- Closes the lower end of a small vacuum chamber and guides a sliding nozzle in it.
- Datum: the chamber's lower face, on the axis; up is plus. The chamber is 26 mm across there, with an M12 x 1 thread 9 mm deep.
- Nozzle: 6.95 mm shank with a 10.5 mm collar. The collar must come to rest at +7. The tip hangs at -43 and moves up by 8 mm.
- The tip should wander by less than 0.2 mm.
- Suction in the chamber is up to 0.6 bar; little air may leak past the shank.
- The shank is hard stainless steel and slides at every screw, two shifts a day.
- The part comes off by hand to change the nozzle.
- 100 a year.

The cap is thread, guide and stop in one, all on one axis. I turn it from 6061-T6, with thread and bore in one chucking so that the nozzle hangs true. A steel shank would wear bare aluminium, so it is hard anodised, 25 µm. Half of that coat grows outward, and the program gives finished sizes: I turn the bore to 7.025 mm and cut the thread 0.05 mm small on its pitch diameter, or it could bind.

The 7.00 mm bore leaves the shank 0.05 mm of play in all, which also limits the leak. It is 14 mm long: 7 mm in the head and 7 mm in the threaded spigot. The tip hangs 36 mm below it, so it can wander (7 + 36) x 0.05/14 = 0.15 mm. A guide in the head alone would allow (3.5 + 36) x 0.05/7 = 0.28 mm, too much.

The spigot ends at +7, where the collar rests. A 10.4 mm relief, 2 mm long, lets the thread run out so that the head seats flat. The head is 26 mm across like the chamber, easy to grip, and tapers to 22 mm at the bottom.

CAD program (FreeCAD, mm):

```python
"""Chamber cap."""

import FreeCAD as App
import Part
from FreeCAD import Vector

CHAMBER_D = 26
CAP_T, CAP_THREAD, CAP_SPIGOT = 7, 12, 7  # M12 x 1
NOZZLE_D = 7


def turned(*points):
    """Revolves a half section of (diameter, z) about z."""
    half = [Vector(d / 2, 0, z) for d, z in points]
    face = Part.Face(Part.makePolygon(half + half[:1]))
    return face.revolve(Vector(0, 0, 0), Vector(0, 0, 1), 360)


RELIEF = (10.4, 2)

cap = turned(
    (NOZZLE_D, -CAP_T),
    (CHAMBER_D - 4, -CAP_T),
    (CHAMBER_D, 2 - CAP_T),
    (CHAMBER_D, 0),
    (RELIEF[0], 0),
    RELIEF,
    (CAP_THREAD, RELIEF[1]),
    (CAP_THREAD, CAP_SPIGOT - 0.7),
    (CAP_THREAD - 1.4, CAP_SPIGOT),
    (NOZZLE_D, CAP_SPIGOT),
)

result = cap
Part.show(result)
```
